- Frames the keyhole on the plain pine front of a traditional chest, and protects the wood from the key. It is the front's main ornament.
- Datum: the key's axis, on the front's outside face.
- Keyhole in the wood: a 10 mm circle with a slot 6 mm wide, reaching 21 mm below the axis.
- Key: an 8 mm stem and a bit 4 mm thick that reaches 18 mm below the axis as it goes in.
- The front has two 1.2 mm pilot holes, 25 mm above and 39 mm below the axis, for 1.6 mm nails.
- It takes only knocks from the key.
- Indoors, often touched.
- 120 a year.

A thin plate is enough, since it carries no load. I use 1.5 mm mild steel sheet, blackened to stand out on pale wood. At this number a laser cuts the curved outline without a stamping die.

The keyhole has 0.8 mm of play all round the key: a 9.6 mm circle and a 5.6 mm slot. It is slightly smaller than the hole in the wood, so the steel covers the cut edge and meets the key first.

The plate is 96 mm high and 31 mm wide, with a lobed end above and below. Its middle is 7 mm under the key's axis, which roughly centres the long keyhole. The two nail holes are 1.8 mm, 32 mm above and below the middle, in the broad part of each lobed end.

The part in CadQuery (millimetres):

```python
"""Escutcheon. The origin is the middle of the plate's back, 7 mm below the key's axis; y points up the front and z out of it."""

import cadquery as cq

KEY_D = 8
SHIELD_T, SHIELD_Y = 1.5, -7
SHIELD_PINS = [(0, -32), (0, 32)]
SHIELD_PIN_D = 1.6
BIT_R = 18
BIT_T = 4


def keyhole(play):
    bit = (
        cq.Workplane("XY")
        .center(0, -BIT_R / 2)
        .slot2D(BIT_R + BIT_T + 2 * play, BIT_T + 2 * play, 90)
        .extrude(SHIELD_T)
    )
    return cq.Workplane("XY").circle(KEY_D / 2 + play).extrude(SHIELD_T).union(bit)


quarter = (
    cq.Workplane("XY")
    .moveTo(15.5, 0)
    .radiusArc((11, 17), -34)
    .lineTo(12, 20)
    .threePointArc((5.5, 26), (10, 34))
    .radiusArc((3, 38), -9)
    .radiusArc((0, 48), -8)
    .lineTo(0, 0)
    .close()
    .extrude(SHIELD_T)
)
half = quarter.union(quarter.mirror("YZ"))

result = (
    half.union(half.mirror("XZ"))
    .cut(keyhole(0.8).translate((0, -SHIELD_Y, 0)))
    .cut(
        cq.Workplane("XY")
        .pushPoints(SHIELD_PINS)
        .circle(SHIELD_PIN_D / 2 + 0.1)
        .extrude(SHIELD_T)
    )
)
```
